- One of four soft mounts that keep motor vibration, roughly 300 to 450 Hz, away from a quadcopter's motion sensor.
- Stands on a post that tapers from 2.9 mm at its foot to 2.8 mm at its top. The post rises 4.0 mm above a 4.8 mm shoulder.
- A flat face, at least 6 mm across, is screwed down on the post's top and closes the space.
- Carries a circuit board 1 mm thick, midway up the post. The board's edge has a round 4 mm notch with a 3.4 mm mouth, and the mount is pushed in from the side.
- Its share of the board's load in a hard landing is about 0.2 N. The board weighs about 3 g with the parts on it.
- Must not work loose or rattle.
- 200,000 a year, for dry indoor use.

The mount has to be soft, yet pass a 3.4 mm mouth and stay in the notch. Very soft silicone, about 30 Shore 00, does both, and a waisted grommet needs no other fixing. It is compression moulded, with a split middle plate that forms the groove and draws out sideways. So soft a grade is a two-part liquid, metered into the open mould.

The hardness decides whether the mount isolates. Each flange works over about 7 mm² and is 1.5 mm high once squeezed. At 0.1 MPa that gives 0.47 N/mm a flange, 0.93 N/mm a mount and 3.7 N/mm for all four, so the 3 g board resonates near 180 Hz. About half of the vibration then passes at 300 Hz, and a fifth at 450 Hz. Common 40 Shore A silicone, at about 1.5 MPa, would resonate near 690 Hz and amplify the vibration. The first mouldings must show a resonance below 210 Hz, or 300 Hz is not reduced. A hard landing shifts the board by about 0.2 mm.

The groove is 1 mm high with a 4 mm waist, to match the board and its notch. The 5.8 mm flanges overlap the board by 0.9 mm round the notch. The 2.8 mm bore fits the post's top and is stretched by 0.1 mm at its foot.

Free height is 4.4 mm in a 4.0 mm space, so each damper is squeezed by 0.4 mm and cannot rattle. The post stops the screwed-down face, so tightening harder squeezes it no further. The flanges' rims are rounded to 0.5 mm, and 0.3 mm chamfers at both ends of the bore help it onto the post.

CAD program (FreeCAD, mm):

```python
"""Damper. A waisted grommet, drawn free; a screwed-down face squeezes it and seats on the post (the spigot).

The origin is at the damper's middle, 2 mm above the post's shoulder once fitted."""

import FreeCAD as App
import Part
from FreeCAD import Vector

LIP_Z = 28
LEAD_IN = 0.3
SHOULDER_Z = 24
SPIGOT_D = 2.8
BOARD_T = 1
DAMPER_D, DAMPER_WAIST, DAMPER_SQUEEZE, DAMPER_BLEND = 5.8, 4, 0.4, 0.5  # waist and squeeze

half = (LIP_Z - SHOULDER_Z + DAMPER_SQUEEZE) / 2


def rims(shape, radius):
    """The circular edges of the given radius."""
    return [e for e in shape.Edges if isinstance(e.Curve, Part.Circle) and abs(e.Curve.Radius - radius) < 1e-4]


flange_t = half - BOARD_T / 2
lower = Part.makeCylinder(DAMPER_D / 2, flange_t, Vector(0, 0, -half))
waist = Part.makeCylinder(DAMPER_WAIST / 2, BOARD_T, Vector(0, 0, -BOARD_T / 2))
upper = Part.makeCylinder(DAMPER_D / 2, flange_t, Vector(0, 0, BOARD_T / 2))
bore = Part.makeCylinder(SPIGOT_D / 2, 2 * half + 2, Vector(0, 0, -half - 1))

damper = lower.multiFuse([waist, upper]).cut(bore).removeSplitter()
damper = damper.makeFillet(DAMPER_BLEND, rims(damper, DAMPER_D / 2))
damper = damper.makeChamfer(LEAD_IN, rims(damper, SPIGOT_D / 2))

result = damper
Part.show(result)
```
